A torque sensor's small amplifier board needs a housing on the side of a tightening tool.

Datum: the centre of the wire hole in the supporting bracket, on its face; x forward along the tool, y across. The sensor lead comes up there with a 5 x 2.8 mm plug on. A slit silicone bush, 6.25 mm outside and 8 mm long, then closes the hole round the lead. Two M4 screws at y ±6.6 clamp the housing down from inside.

The board is 31 x 23 mm, with corners rounded to 3 mm and its middle at x -5. It stands on two 5 mm posts with M2.5 studs 3 mm long, at (-17.4, 8.4) and (7.4, -8.4), and is 9.6 mm high with posts and sockets. A 6 mm cable leaves rearward through an M12 x 1.5 gland with 6 mm of thread. A screening lead needs an M3 x 4 screw at the front. A sheet lid 1.2 mm thick is held from the sides by M3 x 5 screws.

The room ends 34 mm above the bracket and 28 mm ahead of the datum. Oil mist, vibration; 200 a year.

The walls must hold threads for gland, lid and screening screw, so I mill the housing from 6061 flat bar. Its metal also screens a signal of a few millivolts. It is painted black, with the threads and a 7 mm spot round the screening screw masked, since the lead's lug finds no sure contact on paint.

- **Hollow:** 33.5 x 24 mm with 3.2 mm corners, just round the board. The outside is 45 x 31.6 x 20 mm.
- **Floor:** 3 mm, the length of the posts' studs. The wire hole is 6.2 mm, so the plug passes.
- **Rear wall:** 5 mm, threaded M12 x 1.5, with its axis 10.6 mm up so the thread clears the floor.
- **Side walls:** 3.8 mm, so that an M3 x 5 screw through a 1.2 mm lid does not stand out inside. Two threads on each side sit 16 mm up, above the board.
- **Front wall:** 6.5 mm. The M3 hole for the screening lead is placed by a rounded corner of the hollow, where the wall is thicker, so it stays blind.

The upper long edges are chamfered 0.8 mm to fit under a bent lid. The lid's screws pull sideways and nothing presses it on the rim, so a dry lid would let oil mist in. A bead of neutral-curing silicone sealant therefore goes round the rim, and the lid is held down on it while the screws go in; the acetic kind would corrode the board. Whoever opens the lid later cuts the bead and lays a new one. The threads for the lid's screws and the posts run right through into the hollow, so they take thread locker, which shuts them and holds against vibration. Paint and sealant also keep the lid from sure contact with the housing, so one of its screws has a serrated M3 washer, 0.4 mm thick, that bites through the lid's paint and joins it to the screen. That screw still has over 3 mm of thread in the wall, and its tightened flanks touch metal through the locker. The model shows only the bare housing.

CAD program (CadQuery, mm):

```python
"""Preamplifier box. The origin is the middle of its underside; the brief's datum lies at x = 5."""

import cadquery as cq

PITCH = {2.5: 0.45, 3: 0.5, 4: 0.7, 5: 0.8, 6: 1.0, 8: 1.25}
CLEAR = {2.5: 2.9, 3: 3.4, 4: 4.5, 5: 5.5, 6: 6.6, 8: 9.0}


def pair(x, y):
    return [(x, y), (x, -y)]


BOX_X = -33.5
BOX_L = 45
BOX_H = 20
LID_W = 34.4
LID_T = 1.2
BOX_W, BOX_EDGE = LID_W - 2 * LID_T - 0.4, 0.8
LID_SCREW_X, LID_SCREW_Z, GLAND_Z = 12.5, 16, 10.6
BOX_EARTH = (-12.2, 7)  # a screw on the box's front wall that takes a screening lead from the fixture
BOX_ROOM, BOX_ROOM_AT, BOX_FLOOR_T = (33.5, 24, 3.2), -0.75, 3
STANDOFFS = [(-12.4, 8.4), (12.4, -8.4)]
DUCT_X = -28.5
LEAD_HOLE_D = 6.2
NECK_SCREW_Y = 6.6
LEAD_AT = (DUCT_X - BOX_X, 0)
BOX_EARTH_THREAD_L = 5
GLAND = (12, 1.5, 6)  # M12 x 1.5 entry


def tap_drill(size):
    return round(size - PITCH[size] + 0.01, 1)


def drilled_depth(size, thread):
    return thread + 3 * PITCH[size]


def tapped_hole(wp, size, thread):
    """A blind thread, with the core hole three pitches deeper."""
    return wp.cboreHole(tap_drill(size), size, thread, drilled_depth(size, thread))


room_l, room_w, room_r = BOX_ROOM
room = (
    cq.Workplane("XY", origin=(BOX_ROOM_AT, 0, BOX_FLOOR_T))
    .rect(room_l, room_w)
    .extrude(BOX_H)
    .edges("|Z")
    .fillet(room_r)
)

top = cq.Workplane("XY", origin=(0, 0, BOX_H))
side = cq.Workplane("XZ", origin=(0, -BOX_W / 2, 0))
back = cq.Workplane("ZY", origin=(-BOX_L / 2, 0, 0))
front = cq.Workplane("YZ", origin=(BOX_L / 2, 0, 0))

# All threads and a 7 mm spot round the screening screw are masked from the paint; the rim takes a bead of silicone under the lid
box = (
    cq.Workplane("XY")
    .box(BOX_L, BOX_W, BOX_H, centered=(True, True, False))
    .edges("|X and >Z")
    .chamfer(BOX_EDGE)
    .cut(room)
    .copyWorkplane(top)
    .pushPoints([LEAD_AT])
    .hole(LEAD_HOLE_D)
    .copyWorkplane(top)
    .pushPoints(pair(LEAD_AT[0], NECK_SCREW_Y))
    .hole(CLEAR[4])
    .copyWorkplane(top)
    .pushPoints(STANDOFFS)
    .hole(2.5)
    .copyWorkplane(side)
    .pushPoints([(x, LID_SCREW_Z) for x in (-LID_SCREW_X, LID_SCREW_X)])
    .hole(3)
    .copyWorkplane(back)
    .pushPoints([(GLAND_Z, 0)])
    .hole(GLAND[0], BOX_L / 2)
)
box = tapped_hole(box.copyWorkplane(front).pushPoints([BOX_EARTH]), 3, BOX_EARTH_THREAD_L)

result = box
```
